Power enters a belt slide through this shaft, from a motor coupling on one side. Positions in mm, from the pulley's middle.

- Pulley: aluminium, 10 bore, 18.8 long, no hub or set screw. It must not slip at 1.6 N m.
- The belt loads it sideways with up to 414 N.
- Two ball bearings, 8 × 16 × 5, inner faces at ±12; the inner rings' shoulders are 10.6 across.
- Housing faces at ±20. The far face takes a flat bracket or stays open, so nothing may stand out there.
- Clamp coupling, 8 bore, outside the near face; the shaft may reach 40 at most.
- 800 rpm, indoors.
- 3,000 a year.

With 414 N at the middle and bearing centres at ±14.5, the 10 mm seat sees 207 × 14.5 = 3,000 N mm, or 31 N/mm² in bending. The 8 mm journal sees 16 N/mm² in torsion at 1.6 N m. Plain C45 turned from bar carries both easily.

A hubless pulley needs a press fit. Its seat is 10.04 mm, straight-knurled so that the ridges bite into the softer aluminium. The pulley goes on from the plain end up to a collar, 12 mm across and 2 mm wide, which sets its place.

The seat runs from −12 to +12, and its ends are the shoulders for the inner rings. The 8 mm journals are ground to js5. The plain end stops at 18.5, inside the housing. The other stands 14 mm out, to 34, with a flat 0.5 mm deep and 12 mm long for the coupling.

The part in build123d (millimetres):

```python
"""Drive shaft."""

from build123d import *

RAIL_W = 40
PULLEY_BORE = 10
PULLEY_FACE = 16.4
FLANGE_T = 1.2
PULLEY_L = PULLEY_FACE + 2 * FLANGE_T
SHAFT_D, SHAFT_CHAMFER, SHAFT_END = 8, 0.4, 18.5
PULLEY_PRESS = 0.04
COLLAR_D = 12
COLLAR_L = 2
STUB_L, STUB_FLAT, STUB_FLAT_L = 14, 0.5, 12  # input for an 8 mm coupling
BEARING_Y = 12
DRIVE_TOP = RAIL_W / 2 + STUB_L
ON_BASE = (Align.CENTER, Align.CENTER, Align.MIN)


def pulley_shaft(top):
    """The shoulders of the pulley's seat locate the bearings' inner rings."""
    with BuildPart() as shaft:
        with Locations((0, 0, -SHAFT_END)):
            Cylinder(SHAFT_D / 2, top + SHAFT_END, align=ON_BASE)
        Cylinder((PULLEY_BORE + PULLEY_PRESS) / 2, 2 * BEARING_Y)
        rims = shaft.edges().filter_by(GeomType.CIRCLE)
        chamfer([e for e in rims if abs(e.arc_center.Z) > BEARING_Y + 1 or e.radius > SHAFT_D / 2 + 0.5 and e.arc_center.Z < 0], SHAFT_CHAMFER)
        with Locations((0, 0, PULLEY_L / 2)):
            Cylinder(COLLAR_D / 2, COLLAR_L, align=ON_BASE)
    return shaft.part


with BuildPart() as shaft:
    add(pulley_shaft(DRIVE_TOP))
    with Locations((SHAFT_D - STUB_FLAT, 0, DRIVE_TOP)):  # flat for the coupling
        Box(SHAFT_D, SHAFT_D, 2 * STUB_FLAT_L, mode=Mode.SUBTRACT)

result = shaft.part
```
